- Function: the rigid centre of a small wheel under a shopping basket, turning freely on a fixed steel axle.
- Axle: 6.0 mm in diameter, supported at one end only. The wheel runs between a plastic cheek and the axle's head, whose faces are 24.75 mm apart; the wheel's centre plane is 12.5 mm from the cheek.
- Tyre: soft, 50 mm outside diameter, 18 mm wide, centred on that plane. It must neither slip round nor come off sideways.
- Load: 150 N upward at the tread, on wet or dry floors.
- Quantity: 100,000 a year.

PP runs on steel without grease and doesn't rust, and it can be injection moulded with a soft tyre fused on. The core is parted through its 3 mm web. Hub and rim are close to that thickness, so the piece cools evenly.

The hub is 24 mm long, which leaves 0.75 mm of end play and spreads the load along the axle. A single through pin forms the bore, tapering from 6.6 to 6.2 mm. One unbroken taper lets the axle bear along a line; two pins meeting in the middle would leave a crest there.

The rim is 42 mm in diameter, leaving 4 mm for the tyre. A ridge 2 mm wide and 1.5 mm high runs round it to hold the tyre sideways, and eight gaps in the ridge stop it from slipping round.

The model, in CadQuery:

```python
"""Wheel core."""

from math import radians, tan
import cadquery as cq

DRAFT = 1
WHEEL_D = 50
WHEEL_W = 18
TREAD = 4
HUB_D, HUB_L, WEB, RIDGE, RIDGE_W, RIDGE_GAPS = 12.5, 24, 3, 1.5, 2, 8
BORE = 6.2
BORE_DRAFT = 0.5


def slope(angle):
    return tan(radians(angle))


def wheel_bore():
    """One unbroken taper, wider inboard: under load the axle lies along the whole hub."""
    return (
        cq.Workplane("XY", origin=(0, 0, -HUB_L / 2))
        .circle(BORE / 2)
        .extrude(HUB_L, taper=-BORE_DRAFT)
    )


r, lean = WHEEL_D / 2 - TREAD, HUB_L / 2 * slope(DRAFT)

core = (
    cq.Workplane("XZ")  # half of ridge, rim, web and hub
    .polyline([
        (0, 0),
        (r + RIDGE, 0),
        (r + RIDGE, RIDGE_W / 2),
        (r, RIDGE_W / 2),
        (r - lean, WHEEL_W / 2),
        (r - WEB + lean, WHEEL_W / 2),
        (r - WEB, WEB / 2),
        (HUB_D / 2, WEB / 2),
        (HUB_D / 2 - lean, HUB_L / 2),
        (0, HUB_L / 2),
    ])
    .close()
    .revolve(360, (0, 0, 0), (0, 1, 0))
    .faces("|Z").faces(">Z[2]").edges()
    .fillet(WEB / 3)
    .mirror("XY", union=True)
)

gaps = (  # gaps in the ridge key the tyre
    cq.Workplane("XY")
    .polarArray(r + 2 * RIDGE, 180 / RIDGE_GAPS, 360, RIDGE_GAPS)
    .circle(1.8 * RIDGE)
    .extrude(RIDGE_W / 2, both=True)
)

result = core.cut(gaps).cut(wheel_bore())
```
